The lifting ram of a reel carrier needs something to stand on. It presses down with up to 59 kN, at the relief valve's pressure.

Take the ram's axis as the datum. The barrel is 78 mm in diameter and its end face stands 200 above the floor. Below that face a 30 mm spigot, 22 long, carries an M12 thread; a 60 mm washer and a screw hold it from beneath. A steel wall stands 77.5 behind the axis. Two steel gussets, 12 thick, come up from the base plate to a height of 175, with their inner faces 35 to each side.

The carriage passes 77.5 ahead of the axis, and its chain nuts come down 66 to each side. The ram must come out upward for service. Expect 25 a year.

The gussets end at 175 mm and the barrel starts at 200, so the foot is a 25 mm plate. S355 suits the weld to wall and gussets, and a laser cuts the outline and the hole in one go.

The load goes nearly straight into the gussets, since the barrel's edge, at 39 mm radius, reaches over their inner faces. As a hard case I put all 59 kN in the middle of the 82 mm between the gussets' centres. That gives 1.2 kN m. Through the hole 93 mm of plate is left, so the stress is about 125 MPa.

The hole is 30.5 mm, which centres the spigot and lets it lift out. The spigot stops 3 mm short of the underside, so the washer can clamp the plate.

At 110 mm the plate covers both gussets and stays 11 mm inside the chain nuts. It ends 46 mm ahead of the axis, 31 mm short of the passing carriage, with its front corners rounded.

CAD program (FreeCAD, mm):

```python
"""Ram foot."""

import FreeCAD as App
import Part
from FreeCAD import Vector

BULK_X = -170
BAR_X0 = -15
RAM_X = (BULK_X + BAR_X0) / 2
FOOT_T = 25
FOOT_W = 110
SPIGOT_D = 30
FRONT_X = 46

back_x = BULK_X - RAM_X
foot = Part.makeBox(FRONT_X - back_x, FOOT_W, FOOT_T, Vector(back_x, -FOOT_W / 2, 0))

# round the two upright edges at the front
corners = [
    e for e in foot.Edges
    if abs(e.CenterOfMass.x - FRONT_X) < 0.01 and abs(abs(e.CenterOfMass.y) - FOOT_W / 2) < 0.01
]
foot = foot.makeFillet(10, corners)

# spigot hole
foot = foot.cut(Part.makeCylinder((SPIGOT_D + 0.5) / 2, FOOT_T + 2, Vector(0, 0, -1)))

result = foot
Part.show(result)
```
